This fitting joins a folding arm to the corner of a drone's welded 6061 frame. Take the vertical hinge axis as origin, x toward the aircraft's end and y outward. The frame's flat outer face lies at y = -32.5 mm and ends at x = 2.5. A brace, 20 mm square, starts at x = -40, y = -17 and leaves at 120° from x. The open arm points at 60° and folds to 98°. It has a fork with a slot 12.2 mm high, whose floor lies 12.5 mm from the axis, on a 10 mm pin with a bush of 12 mm outside. The fitting must stop the arm 2 to 3° past open, and when folded. The pin brings 480 N sideways and 285 N down. Unlocked and on a stop, the arm bears 95 N sideways at its mast, 1120 mm from the axis. It works outdoors, and 320 are needed a year.

Two jobs meet here, so I mill one piece of 6061-T6 in two set-ups: a block 24 mm high that is welded to frame and brace, and a hinge tongue at half height.

The block lies on the frame's face for 53 mm, and its slanted 24 mm seat leaves 2 mm round the brace for the weld. The tongue is 10 mm thick. In the 12.2 mm slot that leaves 1.1 mm on each side, room for thrust washers.

The tongue's corners are the stops, so no separate pieces are needed. One, once filed, meets the fork's floor 2 to 2.4° past open, the other at 38° of folding. Between them the nose is rounded to 12 mm and clears the floor by 0.5 mm. The open stop is touchy: each 0.1 mm that welding moves the hole along the arm shifts it by 0.5°, so a corner milled to size, for 2.4°, would keep to 2 to 3° only if the hole stayed within 0.08 mm. The last 6 mm of the flat that ends in this corner therefore stand 0.5 mm proud, enough for a hole that moves 0.4 mm. File them after reaming, and the slope behind them where it touches first, until the arm stops at 2 to 2.4°, on this lug and the second at once.

Reamed to 12 mm, the bore leaves 6 mm of metal round the bush. The pin presses with 480 / (10 × 10) = 4.8 MPa. On a stop it presses far harder, because the corner bears only 10 mm beside the pin: 95 × 1120 / 10 = 10.6 kN if one lug takes it all, or 106 MPa. A steel-backed PTFE bush stands 250 MPa at rest, but the corner will dent. At a yield of 240 MPa it gives way until 10 640 / (240 × 10) = 4.4 mm of the flat bears, some 0.2 mm deep. That lets the open arm about 1° further, past 3°, so one lug alone misses the need. With both stops filed to touch together, each dents about 0.1 mm, or 0.5°, and the arm still stops within 3°. A person's lean is far more than 95 N, so nobody may lean on an arm that is neither locked nor strapped.

The bore is reamed in line with that of the second lug after welding. Milled to 12 mm, it would leave the reamer nothing to cut, so it starts as a 6 mm pilot hole. After welding, bore both lugs in line to 11.8 mm, which leaves the reamer 0.2 mm to cut.

The part in FreeCAD (millimetres):

```python
"""Post lug. On the corner post: the arm's hinge, with its pin at the origin, and the seat of the brace."""

import math
import FreeCAD as App
import Part
from FreeCAD import Vector

RAIL_TUBE = (25, 25, 2.5)
RAIL = RAIL_TUBE[0]
POST_X = 830
SIDE_Y = 380
OUTER_Y = SIDE_Y + RAIL / 2
END_X = POST_X + RAIL / 2
MAST_X, MAST_Y = 1400, 1395
ARM_ANGLE, ARM_LENGTH = 60, 1120
BRACE_ROOT = (800, 408)
FITTING = 24
TONGUE = 10
THROAT_PLAY, STOP_LEVER = 0.5, 10  # the throat clears the tongue by more than welding moves the pin's hole
FORK_THROAT = FITTING / 2 + THROAT_PLAY
STOP_STOCK = 0.5  # left on the open stop, and filed to the arm after reaming
PILOT_HOLE = 6  # bored and reamed to 12 for the bush, in line with the second lug's, after welding
ARM_FOLD = 38
CUTTER_R = 3.5


def turned(vector, angle):
    return App.Rotation(Vector(0, 0, 1), angle).multVec(vector)


ARM_WAY = turned(Vector(1, 0, 0), ARM_ANGLE)
BRACE_WAY = turned(Vector(1, 0, 0), 180 - ARM_ANGLE)
ARM_HINGE = Vector(MAST_X, MAST_Y, 0) - ARM_WAY * ARM_LENGTH


def plate(face, height):
    """A plate with its half height at z = 0."""
    return face.translated(Vector(0, 0, -height / 2)).extrude(Vector(0, 0, height))


def milled(block, tongue, height, r=CUTTER_R):
    """One outline, with the cutter's radius in its inside corners."""
    piece = plate(block, height).fuse(plate(tongue, height)).removeSplitter()
    # the inside corners are where the two outlines cross, away from the corners of either
    corners = [v.Point for v in block.Vertexes + tongue.Vertexes]
    upright = [e for e in piece.Edges if abs(e.CenterOfMass.z) < 0.01]
    inside = [e for e in upright if all((e.CenterOfMass - p).Length > 0.01 for p in corners)]
    return piece.makeFillet(r, inside)


def lug(block, tongue):
    """A block of the fitting's height with a hinge tongue at half height."""
    piece = plate(block, FITTING).fuse(milled(block, tongue, TONGUE)).removeSplitter()
    hole = Part.makeCylinder(PILOT_HOLE / 2, TONGUE + 2, Vector(0, 0, -TONGUE / 2 - 1))
    return piece.cut(hole)


def stop_tongue(angle, heel):
    """A tongue about its pin, pointing along x. The fork's throat meets one corner, once filed, a little past open, and the other when folded by angle."""
    r, folded = FITTING / 2, turned(Vector(FORK_THROAT, STOP_LEVER, 0), angle)
    nose_angle = angle + math.degrees(math.atan2(STOP_LEVER, FORK_THROAT) - math.acos(r / folded.Length))
    nose = Part.makeCircle(r, Vector(0, 0, 0), Vector(0, 0, 1), 0, nose_angle)
    sides = Part.makePolygon([
        turned(Vector(r, 0, 0), nose_angle),
        folded,
        Vector(-heel[0], r, 0),
        Vector(-heel[1], -r, 0),
        Vector(r + STOP_STOCK, -r, 0),
        Vector(r + STOP_STOCK, -r / 2, 0),
        Vector(r, 0, 0),
    ])
    return Part.Face(Part.Wire([nose] + sides.Edges))


seat, side = Vector(*BRACE_ROOT, 0) - ARM_HINGE, turned(BRACE_WAY, -90) * (FITTING / 2)
base, edge, ledge = OUTER_Y - ARM_HINGE.y, END_X + 2 - ARM_HINGE.x, -FITTING / 2 - 2
points = [
    Vector((seat - side).x, base, 0),
    Vector(edge, base, 0),
    Vector(edge, ledge, 0),
    Vector((seat + side).x + 14, ledge, 0),
    seat + side,
    seat - side,
]
block = Part.Face(Part.makePolygon(points + points[:1]))
tongue = stop_tongue(ARM_FOLD, (26, 13)).rotated(Vector(0, 0, 0), Vector(0, 0, 1), ARM_ANGLE)

result = lug(block, tongue)
Part.show(result)
```
